Wall between engine bay and operator's cabinet. Sizes in mm from the deck's top (z) and centreline (y, left positive).

- Deck: M8 at y ±60, ±330, 34 forward of the wall's rear face.
- Fuel tank behind, 38 kg: M10 at y ±332, z 190, 430.
- Oil tank in front, 40 kg: standoffs at y ±365, z 255, 455.
- Cabinet: M8 at y −84, 300, z 566, 762.
- Two circuit boards: M3, 150 x 90, centred y 20, 196, z 712.
- Control boxes, M5: z 604, y −56, 6, 31, 93, 121, 269; z 630, y −284, −166; z 712, y 171, 259; z 515, y 66, 134.
- M22 x 1.5 fittings: y −84, 298, z 594, 626; (−140, 575); (−303, 585).
- Harness: (292, 503).
- Air cleaner: M8 at y −150, −270, z 725.
- Hoses: y ±200, z 90.
- Roof plate: z 853, y ±185.
- Top rails to the front bulkhead: 38.1 square tube, welded to the front face at y ±325, z 665.
- 40 a year.

One sheet can carry all of this if every hole is cut in the same setting. It is 4.76 mm S235, laser-cut and folded once, 820 wide and 853 high.

The fold makes a foot 50 deep that bolts to the deck through four 9 mm holes. The tanks hang on opposite faces, so at rest their overhanging weights partly cancel, though less as the fuel is used, and the foot sees little of them. In a fore-and-aft jolt both push the same way: at 1 g their 78 kg put 765 N on the wall at a mean height of 333 mm, which is 255 N m at the fold if the foot stands alone. So the wall must not stand on its foot alone: the two top rails tie it to the front bulkhead, where a gusset at each rail keeps the frame from swaying. All this is welded together before the wall is bolted to the deck and the tanks are hung on it.

Weld nuts take the fuel tank and the cabinet, because nobody can hold a loose nut behind them once the engine is in. The M3, M5 and M22 x 1.5 threads are cut straight into the sheet. The oil tank's standoffs are welded to the front face and need no holes.

Two slots of 170 x 100 pass the hoses, and a 44 mm hole the harness. The upper corners are cut off down to z 760, and the top edge narrows to 370 mm, the roof plate's width.

The part in CadQuery (millimetres):

```python
"""Rear bulkhead. X points forward, with the wall's rear face at x = 5; the deck's top, the brief's z = 0, lies at z = 500 here."""

import cadquery as cq

T5 = 4.76
T8 = 7.94
BEND_R = {T5: 6.5}
CLEAR = {3: 3.4, 4: 4.5, 5: 5.5, 6: 6.6, 8: 9, 10: 11, 12: 13.5, 16: 17.5, 20: 22}
WELD_NUT = {6: (11, 5, 8), 8: (14, 6.5, 10.5), 10: (17, 8, 12.5), 16: (24, 13, 18.8)}  # DIN 929: across flats, height, hole in the sheet
SIDES = (-1, 1)
DECK_Z = 500
SKIN_T = 5
ROOF_Z = 1366
WALL_X, WALL_Y, FOOT_YS = 5, 410, (-330, -60, 60, 330)  # rear bulkhead
HOSE_SLOT, HOSE_SLOT_Y, HOSE_SLOT_ZS, HARNESS_HOLE, HARNESS_AT = (170, 100), 200, (590, 640), 44, (292, 1003)
BEARER_Y = 185
BEARER_Z = ROOF_Z - SKIN_T
TANK_Z = 810
TANK_BOLTS = [(y, z) for y in (-332, 332) for z in (-120, 120)]
CABINET = (108, 1164)
CABINET_POSTS = [(CABINET[0] + y, CABINET[1] + z) for y in (-192, 192) for z in (-98, 98)]
PUMP_SOCKET = (-303, 1085)
BOARD_AT = [(20, 1212), (196, 1212)]
BOARD_HOLES = [(x, y) for x in (-75, 75) for y in (-45, 45)]
BOXES = {  # place on the rear bulkhead, then width, height, depth
    "Controller": ((195, 1104), (130, 80, 45)), "Safety relay": ((62, 1104), (44, 80, 90)),
    "Fuse box": ((-25, 1104), (44, 80, 55)), "Radio receiver": ((-225, 1130), (100, 130, 50))}
ENGINE_BOXES = {"Engine relay box": ((215, 1212), (70, 70, 55)), "Inclinometer": ((100, 1015), (50, 40, 25))}  # on its engine side
BOX_EAR, GLANDS, CLEANER_Z, CLEANER_BOLTS = 9, [(y, z) for y in (-84, 298) for z in (1094, 1126)] + [(-140, 1075)], 1225, (-150, -270)


def box_screws(boxes):
    return [(y + side * (size[0] / 2 + BOX_EAR), z) for (y, z), size in boxes.values() for side in SIDES]


BOX_SCREWS, ENGINE_BOX_SCREWS = box_screws(BOXES), box_screws(ENGINE_BOXES)
BOARD_SCREWS = [(y + u, z + v) for y, z in BOARD_AT for u, v in BOARD_HOLES]

top = BEARER_Z - T8
inner = BEND_R[T5]
outer = inner + T5

wall = (
    cq.Workplane("XZ")
    .moveTo(WALL_X, top)
    .lineTo(WALL_X, DECK_Z + outer)
    .tangentArcPoint((outer, -outer))
    .lineTo(WALL_X + 50, DECK_Z)
    .lineTo(WALL_X + 50, DECK_Z + T5)
    .lineTo(WALL_X + outer, DECK_Z + T5)
    .tangentArcPoint((-inner, inner))
    .lineTo(WALL_X + T5, top)
    .close()
    .extrude(WALL_Y, both=True)
)

face = cq.Workplane("YZ", origin=(WALL_X, 0, 0))
for side in SIDES:
    corner = [(side * WALL_Y, 1260), (side * WALL_Y, top), (side * BEARER_Y, top), (side * 330, 1325)]
    wall = wall.cut(face.polyline(corner).close().extrude(T5))
wall = wall.cut(
    face.pushPoints([(side * HOSE_SLOT_Y, HOSE_SLOT_ZS[0]) for side in SIDES]).slot2D(*HOSE_SLOT).extrude(T5)
)
for d, points in (
    (WELD_NUT[10][2], [(y, TANK_Z + z) for y, z in TANK_BOLTS]),
    (WELD_NUT[8][2], CABINET_POSTS),
    (5, BOX_SCREWS + ENGINE_BOX_SCREWS),
    (3, BOARD_SCREWS),
    (22, [*GLANDS, PUMP_SOCKET]),
    (HARNESS_HOLE, [HARNESS_AT]),
    (CLEAR[8], [(y, CLEANER_Z) for y in CLEANER_BOLTS]),
):
    wall = wall.cut(face.pushPoints(points).circle(d / 2).extrude(T5))

wall = wall.cut(
    cq.Workplane("XY", origin=(0, 0, DECK_Z))
    .pushPoints([(WALL_X + 34, y) for y in FOOT_YS])
    .circle(CLEAR[8] / 2)
    .extrude(T5)
)

result = wall
```
